The base carries a 2U cable manager on the front rails of a 19-inch rack and holds two facing rows of five finger modules; 20,000 are needed a year, at low cost, for dry rooms. From the panel's centre and the rail plane (z = 0), the panel is 482.6 x 88.1 mm with M6 screws at 465.1 x 76.2 mm, nothing may reach behind z = 0, and cords must pass to the rear between posts 450 mm apart. The modules sit at x = 0, ±88.9 and ±177.8 mm and straddle a wall whose outer face is at y = ±34 mm and whose edge is at z = 25 mm. Their slots are 1.8 mm wide, 1.5 mm at the mouth. Each has a half-round pilot of 4 mm diameter at its middle on that edge, and two windows 18.5 mm wide, 22.2 mm either side of it, with catch sills at z = 8.5 mm. One sill may pull forward with 50 N.

The modules' slots call for a 1.5 mm wall that may grow a little with its coat, so I make the whole base from one 1.5 mm sheet. DC01 steel is cheap, and at 20,000 a year a progressive die pays; powder coat follows.

The sheet becomes a channel 68 mm wide with flanges 25 mm high, and its web runs on into two ears with 12.7 x 7 mm slots for the M6 screws. Reliefs 1.5 mm wide part the flange ends from the ears, so that the bends do not tear.

For each sill I slit a tongue 8 mm wide and joggle it 0.8 mm outward. Its cut end stands at z = 9 mm, 0.5 mm above the sill, which leaves room for coat and tolerances. Fifty newtons, acting 1.2 mm off the flange's middle, stresses its 8 x 1.5 mm root to about 24 MPa. Notches of 4.5 mm diameter take the pilots. Three windows of 100 x 36 mm with R8 corners let cords through and span 400 mm, inside the posts.

CAD program (CadQuery, mm):

```python
"""Base."""

from math import radians, tan
import cadquery as cq

UNIT = 44.45
PANEL_L, PANEL_H = 482.6, 88.1
BOLT_X, BOLT_Y = 465.1, 76.2
SLOT_L, SLOT_W = 12.7, 7  # for M6
SHEET, BEND_R, PUNCH_R = 1.5, 1.5, 0.75
EAR_W, EAR_R = 20, 3
CHANNEL_W, FLANGE_H = 68, 25
RELIEF_W, RELIEF_END = 1.5, 31  # bend reliefs are as wide as the sheet is thick
PASSES, PASS_PITCH, PASS_L, PASS_W, PASS_R = 3, 150, 100, 36, 8
TONGUE_W, TONGUE_ROOT, SLIT = 8, 16, 2  # a tongue stands out into each window of a module, and catches over its sill
JOG_Z, JOG_ANGLE, GRIP = 14.5, 15, 0.8  # the weight of cords presses the sill further under the tongue
FLANGE_L = PANEL_L - 2 * (EAR_W + RELIEF_W)
EDGE_PLAY = 0.5  # in all, between two punched edges and what is moulded to span them: coat 0.14, die 0.2, mould 0.1
MODULES = 5
WINDOW_Z = 8.5
PILOT_D = 4  # half-round boss under the rim, in a notch of the flange
MODULE_X = [(i - (MODULES - 1) / 2) * 2 * UNIT for i in range(MODULES)]
TONGUE_Z = WINDOW_Z + EDGE_PLAY
SLIT_HALF = [(TONGUE_W / 2 + SLIT, TONGUE_Z - SLIT), (TONGUE_W / 2 + SLIT, TONGUE_ROOT), (TONGUE_W / 2, TONGUE_ROOT), (TONGUE_W / 2, TONGUE_Z)]


def mirrored(half):
    return half + [(-x, z) for x, z in reversed(half)]


def each_catch(tool):
    shape = tool.val()
    return cq.Workplane("XY").rarray(UNIT, 1, 2 * MODULES, 1).eachpoint(lambda place: shape.moved(place))


def tongues():
    """The joggled tongues of both flanges."""
    middle, foot = (CHANNEL_W - SHEET) / 2, JOG_Z - GRIP / tan(radians(JOG_ANGLE))
    half = SHEET / 2
    miter = half * tan(radians(JOG_ANGLE / 2))
    outside = [(middle + half, JOG_Z + miter), (middle + GRIP + half, foot + miter)]
    inside = [(middle + GRIP - half, foot - miter), (middle - half, JOG_Z - miter)]
    tongue = (
        cq.Workplane("YZ", origin=(-TONGUE_W / 2, 0, 0))
        .polyline([
            (middle + half, TONGUE_ROOT),
            *outside,
            (middle + GRIP + half, TONGUE_Z),
            (middle + GRIP - half, TONGUE_Z),
            *inside,
            (middle - half, TONGUE_ROOT),
        ])
        .close()
        .extrude(TONGUE_W)
    )
    bend_radii = [BEND_R, BEND_R + SHEET, BEND_R, BEND_R + SHEET]
    for (y, z), radius in zip(outside + inside, bend_radii):
        tongue = tongue.edges(cq.selectors.NearestToPointSelector((0, y, z))).fillet(radius)
    tongue = tongue.faces("<Z").edges("|Y").fillet(PUNCH_R)
    return each_catch(tongue.mirror("XZ", union=True))


# channel
inside = (
    cq.Workplane("XY", origin=(0, 0, SHEET))
    .box(FLANGE_L, CHANNEL_W - 2 * SHEET, FLANGE_H, centered=(True, True, False))
    .edges("|X and <Z")
    .fillet(BEND_R)
)
base = (
    cq.Workplane("XY")
    .box(FLANGE_L, CHANNEL_W, FLANGE_H, centered=(True, True, False))
    .edges("|X and <Z")
    .fillet(BEND_R + SHEET)
    .cut(inside)
)

# ears, with a bend relief at each flange end
ears = (
    cq.Workplane("XY")
    .lineTo(0, RELIEF_END)
    .lineTo(FLANGE_L / 2, RELIEF_END)
    .threePointArc(
        (FLANGE_L / 2 + RELIEF_W / 2, RELIEF_END - RELIEF_W / 2),
        (FLANGE_L / 2 + RELIEF_W, RELIEF_END),
    )
    .lineTo(FLANGE_L / 2 + RELIEF_W, PANEL_H / 2)
    .lineTo(PANEL_L / 2, PANEL_H / 2)
    .lineTo(PANEL_L / 2, 0)
    .close()
    .extrude(SHEET)
    .edges("|Z and >Y")
    .fillet(EAR_R)
    .mirror("XZ", union=True)
    .mirror("YZ", union=True)
)
base = base.union(ears)

# rack slots and cable pass-throughs
slots = cq.Workplane("XY").rarray(BOLT_X, BOLT_Y, 2, 2).slot2D(SLOT_L, SLOT_W).extrude(SHEET)
passes = (
    cq.Workplane("XY")
    .rarray(PASS_PITCH, 1, PASSES, 1)
    .rect(PASS_L, PASS_W)
    .extrude(SHEET)
    .edges("|Z")
    .fillet(PASS_R)
)
base = base.cut(slots).cut(passes)

# a slit round each tongue, and a notch for each module's pilot
slit = (
    cq.Workplane("XZ", origin=(0, CHANNEL_W, 0))
    .polyline(mirrored(SLIT_HALF))
    .close()
    .extrude(2 * CHANNEL_W)
    .edges("|Y")
    .fillet(PUNCH_R)
)
notches = (
    cq.Workplane("XZ", origin=(0, CHANNEL_W, 0))
    .pushPoints([(x, FLANGE_H) for x in MODULE_X])
    .circle((PILOT_D + EDGE_PLAY) / 2)
    .extrude(2 * CHANNEL_W)
)
base = base.cut(each_catch(slit)).cut(notches)

# the tongues are joggled outward
flat = cq.Workplane("XY", origin=(0, 0, TONGUE_Z - SLIT / 2)).box(
    TONGUE_W + SLIT, 2 * CHANNEL_W, TONGUE_ROOT - TONGUE_Z, centered=(True, True, False)
)
base = base.cut(each_catch(flat)).union(tongues())

result = base
```
